This toothed ring drives the rubber track of a tank cleaning crawler.
- Track: 60 mm pitch, steel cords in the rubber, with drive holes 32 long and 18 wide between paired guide lugs. Its carcass is 20 thick.
- The track's inner face wraps at 100 mm radius, its pitch line at 105, which makes 11 pitches a turn.
- Hub: a 62 mm pilot and a flange 104 across, with six M8 threads on an 84 mm circle.
- Torque 270 N m running, 430 N m peak, both ways, at 18 r/min.
- Grit and sludge get in between ring and track and must find a way out.
- 80 a year.

Wear decides the material here, not strength. At the peak, one tooth alone would take 430/0.105 = 4.1 kN. Even at its tip, 14 mm up, that bends a root of 27 x 15 mm to only 31 MPa. But the rubber drags grit along the flanks, so I take stainless 420 hardened to 45 HRC.

A flat ring suits laser cutting, teeth included. It is 15 mm thick, which leaves 1.5 mm each side in the 18 mm hole. The 27 mm tooth base leaves 5 mm of play in the hole's length. Teeth taper to 12 mm and end at 114 radius, 6 mm short of the carcass's outer face. Tips and roots have 4 mm radii.

The bore is 62.4 for the pilot, with six 9 mm holes on the 84 circle, drilled before hardening. Six 28 mm windows further out let sludge fall through. They sit between the screws.

CAD program (FreeCAD, mm):

```python
"""Sprocket rim."""

import math
import FreeCAD as App
import Part
from FreeCAD import Vector

CLEAR = {3: 3.4, 5: 5.5, 6: 6.6, 8: 9, 10: 11, 12: 13.5, 16: 17.5}  # clearance holes
TEETH = 11
WHEEL_R = 100
RIM_T = 15
RIM_PILOT = 62
RIM_PCD = 84
RIM_SCREWS = 6
TOOTH_H, TOOTH_BASE, TOOTH_TIP, WINDOW_D, WINDOW_PCD = 14, 27, 12, 28, 142
TOOTH_FILLET = 4


def ring_of(radius, count, start=0):
    """Points evenly round a circle."""
    return [(radius * math.cos(a), radius * math.sin(a)) for a in (math.radians(start + k * 360 / count) for k in range(count))]


RIM_HOLES = ring_of(RIM_PCD / 2, RIM_SCREWS, 30)


def fillet_arc(centre, start, end):
    """The short arc round centre from start to end."""
    middle = centre + (start + end - centre * 2).normalize() * TOOTH_FILLET
    return Part.Arc(start, middle, end).toShape()


flank = (TOOTH_BASE - TOOTH_TIP) / 2 / TOOTH_H


def tooth_side(side):
    """One flank of the tooth on +x with its two fillets, from the wheel out; also its ends on the wheel and on the tip."""
    normal = Vector(flank, side, 0).normalize()
    outward = Vector(side * normal.y, -side * normal.x, 0)
    corner = Vector(WHEEL_R + TOOTH_H, side * TOOTH_TIP / 2, 0)

    # root fillet, tangent to the wheel and the flank
    offset = normal.dot(corner) + TOOTH_FILLET
    root = normal * offset + outward * math.sqrt((WHEEL_R + TOOTH_FILLET) ** 2 - offset ** 2)
    wheel_end = root * (WHEEL_R / (WHEEL_R + TOOTH_FILLET))
    flank_low = root - normal * TOOTH_FILLET

    # tip fillet, tangent to the flank and the tip
    inset = TOOTH_FILLET * (math.sqrt(1 + flank ** 2) - flank)
    tip = Vector(WHEEL_R + TOOTH_H - TOOTH_FILLET, side * (TOOTH_TIP / 2 - inset), 0)
    flank_high = tip + normal * TOOTH_FILLET
    tip_end = tip + Vector(TOOTH_FILLET, 0, 0)

    edges = [
        fillet_arc(root, wheel_end, flank_low),
        Part.LineSegment(flank_low, flank_high).toShape(),
        fillet_arc(tip, flank_high, tip_end),
    ]
    return edges, wheel_end, tip_end


lower, lower_wheel, lower_tip = tooth_side(-1)
upper, upper_wheel, upper_tip = tooth_side(1)

# one tooth and the piece of wheel up to the next tooth
pitch = 2 * math.pi / TEETH
next_wheel = App.Rotation(Vector(0, 0, 1), 360 / TEETH).multVec(lower_wheel)
gap_middle = Vector(WHEEL_R * math.cos(pitch / 2), WHEEL_R * math.sin(pitch / 2), 0)
tooth = [
    *lower,
    Part.LineSegment(lower_tip, upper_tip).toShape(),
    *reversed(upper),
    Part.Arc(upper_wheel, gap_middle, next_wheel).toShape(),
]

edges = [e.rotated(Vector(0, 0, 0), Vector(0, 0, 1), 90 + k * 360 / TEETH) for k in range(TEETH) for e in tooth]
plate = Part.Face(Part.Wire(edges))
rim = plate.extrude(Vector(0, 0, RIM_T))

holes = [Part.makeCylinder(RIM_PILOT / 2 + 0.2, RIM_T + 2, Vector(0, 0, -1))]
for x, y in RIM_HOLES:
    holes.append(Part.makeCylinder(CLEAR[8] / 2, RIM_T + 2, Vector(x, y, -1)))
for x, y in ring_of(WINDOW_PCD / 2, RIM_SCREWS):
    holes.append(Part.makeCylinder(WINDOW_D / 2, RIM_T + 2, Vector(x, y, -1)))

result = rim.cut(holes)
Part.show(result)
```
